This piece ties the two side beams of a small sweeper's chassis together. There are five per machine, 750 a year, all alike.

The side beams are steel box tubes 60 high with a 3 mm wall and corners rounded to 4 mm, and their inner faces stand 728 apart. A deck plate is welded across the top of everything, so upper faces must be level. The steering bearing sits on a plate between two of these members, whose centres are 220 apart, and that pair sees the worst of it: 2.4 kN upward at mid-span on one member when the front wheel brakes hard, twice that over a bump. Fore and aft, keep within 50 mm. The frame is welded all round, then powder-coated, and works in the rain.

A closed section suits a member that is bent by the wheel and twisted by braking. I use S235 box tube, 40 × 60 with a 3 mm wall, set on edge. It matches the side beams in height, and in wall thickness, so both sides of the weld heat alike.

At 4.8 kN in the middle of 728 mm the moment is 874 N m. Over a section modulus of about 8760 mm³ that is 100 MPa, well inside the steel's 235.

Both ends are sawn square and butt against the side beams' flat faces. Along the top and bottom walls the beams' rounded corners leave a groove; the weld fills it, and is ground flush on top for the deck. So welding seals the tube. Hot air trapped inside would blow out through the last of the weld. One 4.5 mm hole in the underside, 250 mm from the middle, lets it escape, and facing down it doesn't collect rain.

CAD program (build123d, mm):

```python
"""Cross member."""

import math
from build123d import *

RIGHT = (1, 0, 0)
CUT = Mode.SUBTRACT
RAIL_W, RAIL_H, RAIL_WALL, TUBE_WALL, TUBE_R = 40, 60, 3, 2, 4
RAIL_X0 = 364


def path(corners, closed=False):
    """Lines through corners (u, v) or (u, v, radius)."""
    points, runs = [Vector(c[0], c[1]) for c in corners], []
    for k, (corner, p) in enumerate(zip(corners, points)):
        if len(corner) < 3 or not corner[2]:
            runs.append([p])
            continue
        a, b = (points[k - 1] - p).normalized(), (points[(k + 1) % len(points)] - p).normalized()
        half, r = math.acos(a.dot(b)) / 2, corner[2]
        runs.append([p + a * (r / math.tan(half)), p + (a + b).normalized() * (r / math.sin(half) - r), p + b * (r / math.tan(half))])
    edges = []
    for run, following in zip(runs, runs[1:] + [runs[0] if closed else None]):
        if len(run) == 3:
            edges.append(Edge.make_three_point_arc(*run))
        if following and (following[0] - run[-1]).length > 1e-6:
            edges.append(Edge.make_line(run[-1], following[0]))
    return Wire(edges)


def outline(*corners):
    return Face(path(corners, closed=True))


def window(u0, u1, v0, v1, r=0):
    return outline((u0, v0, r), (u1, v0, r), (u1, v1, r), (u0, v1, r))


def oblong(w, h, r=0, at=(0, 0)):
    return window(at[0] - w / 2, at[0] + w / 2, at[1] - h / 2, at[1] + h / 2, r)


def across(x0, x1, sketch, mode=Mode.ADD):
    """Extrudes a (y, z) sketch from x0 to x1."""
    extrude(Plane.YZ.offset(x0) * sketch, x1 - x0, dir=RIGHT, mode=mode)


def bore(places, d, depth, above=0.0):
    """Holes down from each place."""
    add([Solid.make_cylinder(d / 2, depth + above, Plane(p * Pos(0, 0, -depth))) for p in places], mode=CUT)


FLIP = Rot(180, 0, 0)


def box_tube(w, h, wall=TUBE_WALL):
    return oblong(w, h, TUBE_R) - oblong(w - 2 * wall, h - 2 * wall, TUBE_R - wall)


with BuildPart() as member:
    across(-RAIL_X0, RAIL_X0, box_tube(RAIL_W, RAIL_H, RAIL_WALL))
    bore([Pos(250, 0, -RAIL_H / 2) * FLIP], 4.5, 6)  # vent for welding

result = member.part
```
